- This plate closes a quadcopter's four arm roots from below and reaches forward under the camera.
- Positions in mm from the controllers' centre, X to the nose, Y to the left.
- Root screws, M3, heads underneath: (34.4, ±30.8), (19.6, ±28.3), (−19.3, ±25.6), (−34.4, ±26.0).
- Controller screws pass through: M3 on a 30.5 mm square, M2 on a 20 mm square, both about the datum.
- Two camera standoffs stand on top at (115.5, ±19.5), M3 from below. Soft sleeves of 9 mm surround them.
- A video transmitter may sit on top, centred on X 75: 30.5 mm square with M3, or 20 mm square with M2.
- Each arm brings 35 N up and 6.0 N·m to its root at full throttle.
- The nose is open to knocks from ahead. Wires need tying places.
- Yearly need: 1,000.

The plate does two jobs, so it has two shapes. At the back it is a clamp, with 4 mm radius ears round the eight root screws and the edge drawn in between them. Forward of that it is a 34 mm wide tongue, which swells only round the transmitter's M3 holes and the camera standoffs.

All the screws pass through with clearance, so every hole is plain: 3.2 mm for M3 and 2.2 mm for M2. It is drilled and routed in one set-up from 2 mm phenolic laminate. On the centreline the nose ends at X 121.5, 1.5 mm ahead of the soft sleeves.

Five windows and a diamond in the nose take out weight. The windows and two V notches on each edge hold cable ties. As a clamp under full throttle, phenolic is too weak by my estimate. A flying frame needs this outline in carbon sheet.

The part in CadQuery (millimetres):

```python
"""Front deck. Lies under the arms, clamps their roots and carries the camera's standoffs."""

import math
import cadquery as cq

PLATE_T = 2
M3_CLEAR, M2_CLEAR = 3.2, 2.2
STACK, SMALL_STACK = 30.5, 20  # flight controller and video transmitter squares, M3 and M2
EAR = "ear"
SIDE_TURN, SIDE_SHIFT = 4, 2
ROOT_POST = (34.5, 28.5)
ROOT_NUT = (19.5, 27)
FRONT_POST = (115.5, 19.5)
DECK_HALF = 17
END_EAR_R = 4.5
DECK_WINDOW, DECK_WINDOW_R, DECK_WINDOW_PITCH, DECK_WINDOWS = (8, 11.5), 2, 12.7, 5
FRONT_WINDOWS_X = 65
FRONT_BAY_X = 75
BAY_EAR_R, BAY_EAR_SPREAD, BAY_EAR_BLEND = 4, 6, 5
TIE_NOTCHES_X, TIE_NOTCH_W, TIE_NOTCH_DEPTH, TIE_NOTCH_R, TIE_NOTCH_ROOT_R = (73.5, 43), 5, 4, 1, 2
BUMPER = [(116.5, 0, 5, EAR), (112.5, 11, 4)]
NOSE_FLARE, NOSE_ROOT = (106, DECK_HALF, 10), (35.5, DECK_HALF, 3.5)
CLAMP_EAR_R, CLAMP_WAIST, CLAMP_TAIL = 4, (0, 22, 25), (-18, 0, 12)
NOSE_WINDOW = [(99.5, 0, 2), (108.5, -6.3, 2), (118, 0, 1.5), (108.5, 6.3, 2)]
SIDE = cq.Location((SIDE_SHIFT, 0, 0), (0, 0, SIDE_TURN))


def on_body(along, out):
    """A place on the left side, in the plates' coordinates."""
    return (SIDE * cq.Location((along, out, 0))).toTuple()[0][:2]


def fore_and_aft(along, out):
    return [on_body(along, out), on_body(-along, out)]


def both_sides(places):
    return [(x, side * y) for x, y in places for side in (1, -1)]


def square(x, pitch):
    return both_sides([(x + pitch / 2, pitch / 2), (x - pitch / 2, pitch / 2)])


FRONT_ROOT_POST, REAR_ROOT_POST = fore_and_aft(*ROOT_POST)
FRONT_ROOT_NUT, REAR_ROOT_NUT = fore_and_aft(*ROOT_NUT)
MIDDLE_POSTS = both_sides([FRONT_ROOT_POST, REAR_ROOT_POST])
FRONT_POSTS = both_sides([FRONT_POST])
ROOT_NUTS = both_sides([FRONT_ROOT_NUT, REAR_ROOT_NUT])
STACK_NUTS = square(0, STACK)


def outline(nodes):
    """A closed wire round nodes that run anticlockwise: corners (x, y, radius) and round ears (x, y, radius, EAR) about their centres."""
    runs = []
    for a, b in zip(nodes, nodes[1:] + nodes[:1]):
        ear_a, ear_b = (node[2] if EAR in node else 0 for node in (a, b))
        dx, dy = b[0] - a[0], b[1] - a[1]
        heading = math.atan2(dy, dx) + math.asin((ear_a - ear_b) / math.hypot(dx, dy))
        way = cq.Vector(math.cos(heading), math.sin(heading))
        outward = cq.Vector(way.y, -way.x)
        runs.append([cq.Vector(a[0], a[1]) + outward * ear_a, cq.Vector(b[0], b[1]) + outward * ear_b, way])
    for node, before, after in zip(nodes, runs[-1:] + runs, runs):
        if EAR not in node:
            setback = node[2] * math.tan(before[2].getAngle(after[2]) / 2)
            before[1] -= before[2] * setback
            after[0] += after[2] * setback
    wire = cq.Workplane("XY").moveTo(runs[0][0].x, runs[0][0].y)
    for (start, end, way), after in zip(runs, runs[1:] + runs[:1]):
        assert (end - start).dot(way) > 0, f"radii too large near {start}"
        wire = wire.lineTo(end.x, end.y)
        if (after[0] - end).Length > 1e-6:
            wire = wire.tangentArcPoint((after[0].x, after[0].y), relative=False)
    return wire.close()


def symmetric(half):
    """The nodes of the +Y half, from nose to tail, followed by their mirror image."""
    return half + [(x, -y, *rest) for x, y, *rest in reversed(half) if y]


def bay_ear(x):
    """The swelling of a deck's edge round a transmitter hole."""
    return [(x + BAY_EAR_SPREAD, DECK_HALF, BAY_EAR_BLEND), (x, STACK / 2, BAY_EAR_R, EAR), (x - BAY_EAR_SPREAD, DECK_HALF, BAY_EAR_BLEND)]


def deck_windows(x):
    return (
        cq.Workplane("XY", origin=(x, 0, 0))
        .rarray(DECK_WINDOW_PITCH, 1, DECK_WINDOWS, 1)
        .rect(*DECK_WINDOW)
        .extrude(PLATE_T)
        .edges("|Z")
        .fillet(DECK_WINDOW_R)
    )


def tie_notch(x):
    return [(x + TIE_NOTCH_W / 2, DECK_HALF, TIE_NOTCH_R), (x, DECK_HALF - TIE_NOTCH_DEPTH, TIE_NOTCH_ROOT_R), (x - TIE_NOTCH_W / 2, DECK_HALF, TIE_NOTCH_R)]


nose = [*BUMPER, (*FRONT_POST, END_EAR_R, EAR), NOSE_FLARE, *bay_ear(FRONT_BAY_X + STACK / 2), *tie_notch(TIE_NOTCHES_X[0]),
        *bay_ear(FRONT_BAY_X - STACK / 2), *tie_notch(TIE_NOTCHES_X[1]), NOSE_ROOT]
clamp = [(*FRONT_ROOT_POST, CLAMP_EAR_R, EAR), (*FRONT_ROOT_NUT, CLAMP_EAR_R, EAR), CLAMP_WAIST,
         (*REAR_ROOT_NUT, CLAMP_EAR_R, EAR), (*REAR_ROOT_POST, CLAMP_EAR_R, EAR), CLAMP_TAIL]
deck = (
    outline(symmetric(nose + clamp))
    .extrude(PLATE_T)
    .cut(deck_windows(FRONT_WINDOWS_X))
    .cut(outline(NOSE_WINDOW).extrude(PLATE_T))
)
deck = (
    deck.faces(">Z")
    .workplane(origin=(0, 0, 0))
    .pushPoints([*MIDDLE_POSTS, *FRONT_POSTS, *ROOT_NUTS, *STACK_NUTS, *square(FRONT_BAY_X, STACK)])
    .hole(M3_CLEAR)
)
deck = (
    deck.faces(">Z")
    .workplane(origin=(0, 0, 0))
    .pushPoints([*square(FRONT_BAY_X, SMALL_STACK), *square(0, SMALL_STACK)])
    .hole(M2_CLEAR)
)

result = deck
```
